- Job: the elastic link between a geared motor and the wearer's thigh in a hip exoskeleton. Its twist is also the torque measurement.
- Rate: 90 to 120 N m/rad.
- Load: 20 N m reversed at every step; 35 N m in one direction, 100,000 times. An overload may twist it 23° either way, where stops between its two neighbours meet and carry the rest. Bearings keep side loads away.
- Datum: the spring's axis and its inner end face. The outer end face lies 54.5 mm away.
- Each end sits in a 31 mm bore against a flat friction face. The neighbour has four 4.5 mm holes on a 22 mm circle, 40° to either side of two 4.04 mm holes at 0° and 180°, which slide over 4 mm dowels pressed into the spring.
- The outer neighbour has a recess 13.4 mm across and 2.2 mm deep in its middle.
- Between the ends a turning sleeve leaves a 33 mm bore, which the spring must not touch at 35 N m.
- Indoors, dry. 20 a year.

A plain bar strong enough for 35 N m and soft enough for this rate would be far too long for 54.5 mm. So the body is folded: four slots cut it into five leaves in series, between two 4 mm discs. I estimate 107 N m/rad.

The stress decides the steel. I expect 580 MPa at 20 N m and 1,010 MPa at 35 N m. 42CrMo4 hardened to 52 HRC yields at about 1,550 MPa, a factor of 1.5 at 35 N m. Where the stops meet, at 23° and 43 N m, I expect 1,240 MPa, which leaves a factor of 1.25. The slots' flanks belly so that the three inner leaves are thickest at their roots; the two outer ones keep one thickness, about 4.3 mm at their middle. Life still has to be tested.

Turning gives the ends, 30.96 mm across. A saw frees the leaves behind each disc, and a cutter mills the slots from both sides, nowhere narrower than 2.6 mm. Flats 24.8 mm apart give the middle leaves room to swing inside the sleeve, and clear the cutter's shank. After hardening the slots are polished, and the dowel holes are ground to 3.995 mm for a press fit. One end has a bored 13 mm boss, the other a 13 mm recess.

CAD program (CadQuery, mm):

```python
"""Torsion spring."""

import math
import cadquery as cq

SLIP = 0.04
LEAD = 0.3  # lead-in chamfer
PITCH = {2.5: 0.45, 3: 0.5, 4: 0.7, 5: 0.8, 6: 1}  # ISO 261 coarse threads
DOWEL_D = 4
HARD_HOLE = DOWEL_D - 0.005
BEARING_B = 7
LIP = 1.5
W_OUTER = 44
W_END = W_OUTER + BEARING_B + LIP
W_CRANK = W_END + 1
W_SPRING = -1
SPRING_D, SPRING_WAIST, SPRING_FLATS, SPRING_L, SPRING_DISC = 31, 30.8, 24.8, W_CRANK - W_SPRING, 4
SPRING_GAP, SLOT_W, FLAT_OVER = 1, 2.6, 0.8
SLOT_ROWS = [(3.15, 3.4, 4.1, 3.4, (0.4, 0.45)), (9.6, 3, 3.5, 9.85, (0.3, 0))]
BOSS_D, BOSS_H, BOSS_BORE = 13, 2, 10
FACE_PCD = 22
FACE_ANGLE = 40


def polar(r, angle, x=0):
    return (x + r * math.cos(math.radians(angle)), r * math.sin(math.radians(angle)))


def bolt_circle(pcd, count, first=0, x=0):
    return [polar(pcd / 2, first + 360 * k / count, x) for k in range(count)]


def drill(body, points, z, d, depth):
    """Holes from height z; a positive depth goes up, a negative one down."""
    return body.cut(cq.Workplane("XY", origin=(0, 0, z)).pushPoints(points).circle(d / 2).extrude(depth))


FACE_HOLES = [polar(FACE_PCD / 2, turn + way * FACE_ANGLE) for turn in (0, 180) for way in (-1, 1)]  # clear of the roots of the spring's outer leaves
FACE_DOWELS = bolt_circle(FACE_PCD, 2)
SLOT_OPEN = SPRING_L - SPRING_DISC
GAP_Y = SLOT_ROWS[1][3]  # a gap ends in the outer slot, beside the leaf that stays on its disc
SPRING_GAPS = [(SPRING_DISC, -1), (SLOT_OPEN - SPRING_GAP, 1)]  # lower face, and the side on which the leaf stays
SPIGOT_R = SPRING_D / 2 - SLIP / 2
SPRING_END = [(BOSS_D / 2 - LEAD, BOSS_H), (BOSS_D / 2, BOSS_H - LEAD), (BOSS_D / 2, 0), (SPIGOT_R - LEAD, 0), (SPIGOT_R, -LEAD)]
SPRING_OUTSIDE = [*[(r, z + SPRING_L) for r, z in SPRING_END], (SPIGOT_R, LEAD), (SPIGOT_R - LEAD, 0)]
WAIST_FILLET = 1


def spring_slots():
    """The inner slot opens into the gap at one disc, the outer one runs on to the other; the second pair lies end for end.
    They belly out, so that the three inner leaves are thickest at their roots, where the bridges keep them from warping."""
    slots = cq.Workplane("XY")
    for (closed, wide, bridge, opened, bellies), way, short in zip(SLOT_ROWS, (-1, 1), (0.75 * SPRING_GAP, 0)):
        reach, r = SPRING_L / 2 - SPRING_DISC, (wide - SLOT_W) / 2
        root = -way * (reach - SPRING_GAP - bridge - wide / 2)
        tip = (opened, way * (reach - short - SLOT_W / 2))
        slot = (
            cq.Workplane("YZ", origin=(0, 0, SPRING_L / 2))
            .moveTo(closed - r, root)
            .threePointArc((closed, root - way * r), (closed + r, root))
        )
        for end, belly in ((tip, bellies[1]), ((closed - r, root), bellies[0])):
            slot = slot.sagittaArc(end, -way * belly) if belly else slot.lineTo(*end)
        slot = slot.close().offset2D(SLOT_W / 2, "arc").extrude(SPRING_D, both=True)
        slots = slots.add(slot).add(slot.rotate((0, 0, SPRING_L / 2), (1, 0, SPRING_L / 2), 180))
    return slots.vals()


spring = (
    cq.Workplane("XZ")
    .polyline([(0, SPRING_L + BOSS_H), *SPRING_OUTSIDE, (0, 0)])
    .close()
    .revolve(360, (0, 0, 0), (0, 1, 0))
)
waist = (
    cq.Workplane("XY", origin=(0, 0, SPRING_DISC))
    .circle(SPRING_WAIST / 2 + 4 * WAIST_FILLET)
    .circle(SPRING_WAIST / 2)
    .extrude(SLOT_OPEN - SPRING_DISC)
    .edges("%CIRCLE")
    .fillet(WAIST_FILLET)
)
spring = spring.cut(waist)
flats = (
    cq.Workplane("XY", origin=(0, 0, SPRING_L / 2))
    .pushPoints([(way * (SPRING_FLATS + SPRING_D) / 2, 0) for way in (-1, 1)])  # the middle leaves swing out this way
    .box(SPRING_D, SPRING_D, SPRING_L - 2 * (SPRING_DISC - FLAT_OVER))
)
spring = spring.cut(flats)
for slot in spring_slots():
    spring = spring.cut(cq.Workplane(obj=slot))
gaps = (
    cq.Workplane("YZ")
    .pushPoints([(way * (GAP_Y - SPRING_D / 2), z + SPRING_GAP / 2) for z, way in SPRING_GAPS])
    .rect(SPRING_D, SPRING_GAP)
    .extrude(SPRING_D, both=True)
)
spring = spring.cut(gaps)
spring = drill(spring, [(0, 0)], SPRING_L + BOSS_H, BOSS_BORE, -(BOSS_H + SPRING_DISC))
spring = drill(spring, [(0, 0)], 0, BOSS_D, SPRING_DISC)
for z, way in ((SPRING_L, -1), (0, 1)):
    spring = drill(spring, FACE_HOLES, z, 4, way * (SPRING_DISC + 2 * PITCH[4]))
    spring = drill(spring, FACE_HOLES, z, 4 - PITCH[4], way * (SPRING_DISC + 3.5 * PITCH[4]))
    spring = drill(spring, FACE_DOWELS, z, HARD_HOLE, way * SPRING_DISC)

result = spring
```
